Keep dripping water out of a fuse compartment. The joint is between a flat aluminium panel and a flat cover, and it is opened whenever a fuse is changed.

1. The cover is 112 x 78 mm with 4 mm corners, 3 mm thick.
2. The opening behind it is 80 x 50 mm with 4 mm corners, on the same centre.
3. M3 screws pass through the joint at (±50, ±33) from that centre. They have no stops, so the seal must close under light tightening.
4. Flush screw heads, under 7 mm across, lie in the panel at (±48, 0).
5. The seal must not fall out or shift when the cover is off.
6. Ten a year are made.

Light screws and a thin cover call for a soft seal, so I choose closed-cell EPDM foam. It takes up no water and recovers when the cover is opened.

It is 1.5 mm thick and is squeezed by a third, to 1 mm. That takes up small unevenness, such as the flush screw heads, without bowing the cover.

The outline matches the cover, and the window matches the 80 x 50 mm opening. The band is 16 mm wide at the sides and 14 mm above and below, and it covers the flush heads completely. Four 3.4 mm holes let the screws through, with foam left between them and the opening.

It is laser cut from self-adhesive sheet and stuck to the cover, so both come away together. At ten a year a cutting die would not pay.

The part in build123d (millimetres):

```python
"""Hatch gasket. Closed-cell EPDM, squeezed by a third."""

from build123d import *

SIDES = (-1, 1)
CORNERS = [(sx, sy) for sy in SIDES for sx in SIDES]  # lower left, lower right, upper left, upper right
CLEAR = {3: 3.4, 4: 4.5, 5: 5.5, 6: 6.6, 8: 9}
HATCH = (112, 78)
HATCH_CUT = (80, 50)
HATCH_SCREW = (50, 33)
GASKET_T = 1.5


def four(x, y, *z):
    return [(sx * x, sy * y, *z) for sx, sy in CORNERS]


def pierce(diameter, spots):
    """Round holes in the sketch that is being built."""
    with Locations(*[spot[:2] for spot in spots]):
        Circle(diameter / 2, mode=Mode.SUBTRACT)


with BuildPart() as gasket:
    with BuildSketch():
        RectangleRounded(*HATCH, 4)
        RectangleRounded(*HATCH_CUT, 4, mode=Mode.SUBTRACT)
        pierce(CLEAR[3], four(*HATCH_SCREW))
    extrude(amount=GASKET_T)

result = gasket.part
```
